The last gear of a robot's forearm drive turns the forearm and also clamps its bearing. Distances run backward from the rear face of the bearing's inner ring.

- Driving pinion: 17 teeth, module 1.5, 20°, thinned 0.04 mm, from 15.5 to 34 mm; axis 80.25 mm away, fixed
- Bearing inner ring: 70 mm bore; shoulder 80 mm across
- Fixed ring round the hub: 90 mm bore, 0 to 14 mm
- Another gear turns from 34 mm on, and comes no nearer than 39.6 mm to this gear's axis; the M6 heads have their room inside that
- Spindle inside the bearing: rear face 0.3 mm ahead of the inner ring's, so that the screws clamp the ring; 42 mm pilot, 4.2 mm deep; eight M6 pass through it on a 54 mm circle, with a 6 mm dowel at the same radius
- Cable pipe, 39.99 mm outside, 34 mm bore, is carried by this gear and runs in a rear bearing
- Torque 80 N·m rated, 180 peak; backlash with the pinion at most 5 arcmin
- Greased; 1,500 per year

The pinion and its 80.25 mm centres lead to 90 teeth of module 1.5, 138 mm across the tips. The teeth are 16 mm wide and lie from 16 to 32 mm back, 2 mm clear of the fixed ring and of the next gear.

An 80 mm hub runs forward through the fixed ring and presses on the bearing. Eight M6 at 10 kN each clamp it with 80 kN, about 83 MPa on the shoulder. Friction on that shoulder alone carries 80 kN × 0.15 × 0.037 = 444 N·m, more than the 180 N·m peak. A short 42 mm spigot centres the gear in the spindle.

The pipe is pressed 28 mm deep with 0.04 mm of interference, because it serves as the rear journal.

Material is tempered 42CrMo4, turned, drilled, hobbed and nitrided; spigot and pipe seat are ground last. Teeth thinned by 0.04 mm make 0.08 mm of backlash with the pinion, or 4 arcmin.

The model, in FreeCAD:

```python
"""J4 ring gear. z = 0 is its rear face, 32 mm behind the rear face of the bearing's inner ring; z points forward, to the bearing."""

import FreeCAD as App
import Part
from FreeCAD import Vector
from math import acos, cos, degrees, radians, sin, tan

Z = Vector(0, 0, 1)
BEARING_SLIP = 0.01
LEAD = 0.6  # lead-in chamfer
CLEAR = {6: 6.6}
MODULE, TEETH, WIDTH, THIN = 1.5, 90, 16, 0.04  # thin: off each tooth


def polar(radius, angle):
    return Vector(radius * cos(radians(angle)), radius * sin(radians(angle)), 0)


def circle_of(radius, count, first=0):
    return [polar(radius, first + 360 * k / count) for k in range(count)]


GEAR_ISLAND = 151
PIPE_BEARING = (40, 52, 7)
J4_ABUTMENT = 80  # across the shoulders on both sides of the main bearing's inner ring
SPINDLE_SCREWS, SPINDLE_DOWEL, SPINDLE_SPIGOT, J4_BORE = circle_of(27, 8, 22.5), Vector(27, 0, 0), 42, 34
SPIGOT = 4
PRESSURE_ANGLE = 20


def tooth_gaps():
    """Involute gaps; a tooth stands on +x."""
    pitch = MODULE * TEETH / 2
    base, root, top = pitch * cos(radians(PRESSURE_ANGLE)), pitch - 1.25 * MODULE, pitch + 1.1 * MODULE

    def flank(r):
        roll = [degrees(tan(a) - a) for a in (acos(base / r), radians(PRESSURE_ANGLE))]
        return polar(r, 90 / TEETH + degrees(THIN / (2 * pitch)) + roll[0] - roll[1])

    curve = [flank(root + (top - root) * part) for part in (0, 0.12, 0.35, 0.65, 1)]
    other = [Vector(p.x, -p.y, 0) for p in curve]
    nose = Vector(top + MODULE, 0, 0)
    edges = [
        Part.Arc(*curve[:3]).toShape(),
        Part.Arc(*curve[2:]).toShape(),
        Part.LineSegment(curve[4], nose).toShape(),
        Part.LineSegment(nose, other[4]).toShape(),
        Part.Arc(other[4], other[3], other[2]).toShape(),
        Part.Arc(other[2], other[1], other[0]).toShape(),
        Part.LineSegment(other[0], curve[0]).toShape(),
    ]
    cutter = Part.Face(Part.Wire(edges)).extrude(Vector(0, 0, WIDTH))
    return [cutter.rotated(Vector(), Z, 360 * (k + 0.5) / TEETH) for k in range(TEETH)]


RING_BACK = 119
J4_PIPE_SEAT = 28  # in the ring gear, which carries the pipe as the journal of J4's rear bearing
RING_HUB, RING_BORE, RING_SPIGOT = GEAR_ISLAND - RING_BACK, PIPE_BEARING[0] - 0.05, SPINDLE_SPIGOT - BEARING_SLIP

tip_r, hub_r, spigot_r = MODULE * (TEETH + 2) / 2, J4_ABUTMENT / 2, RING_SPIGOT / 2
seat_r, bore_r = RING_BORE / 2, J4_BORE / 2
front = RING_HUB + SPIGOT

# corners (r, z) of the turned blank
profile = [
    (tip_r - LEAD, 0),
    (tip_r, LEAD),
    (tip_r, WIDTH - LEAD),
    (tip_r - LEAD, WIDTH),
    (hub_r, WIDTH),
    (hub_r, RING_HUB - LEAD),
    (hub_r - LEAD, RING_HUB),
    (spigot_r, RING_HUB),
    (spigot_r, front - LEAD),
    (spigot_r - LEAD, front),
    (bore_r + LEAD, front),
    (bore_r, front - LEAD),
    (bore_r, J4_PIPE_SEAT + LEAD),
    (bore_r + LEAD, J4_PIPE_SEAT),
    (seat_r, J4_PIPE_SEAT),
    (seat_r, LEAD),
    (seat_r + LEAD, 0),
]
section = Part.Face(Part.makePolygon([Vector(r, 0, z) for r, z in profile + profile[:1]]))
blank = section.revolve(Vector(), Z, 360)
blank = blank.rotated(Vector(), Z, 180 / TEETH)  # puts the seam in a tooth gap

screws = [Part.makeCylinder(CLEAR[6] / 2, RING_HUB, point) for point in SPINDLE_SCREWS]
dowel = Part.makeCylinder(6.02 / 2, RING_HUB, SPINDLE_DOWEL)

result = blank.cut(tooth_gaps()).cut(screws + [dowel])
Part.show(result)
```
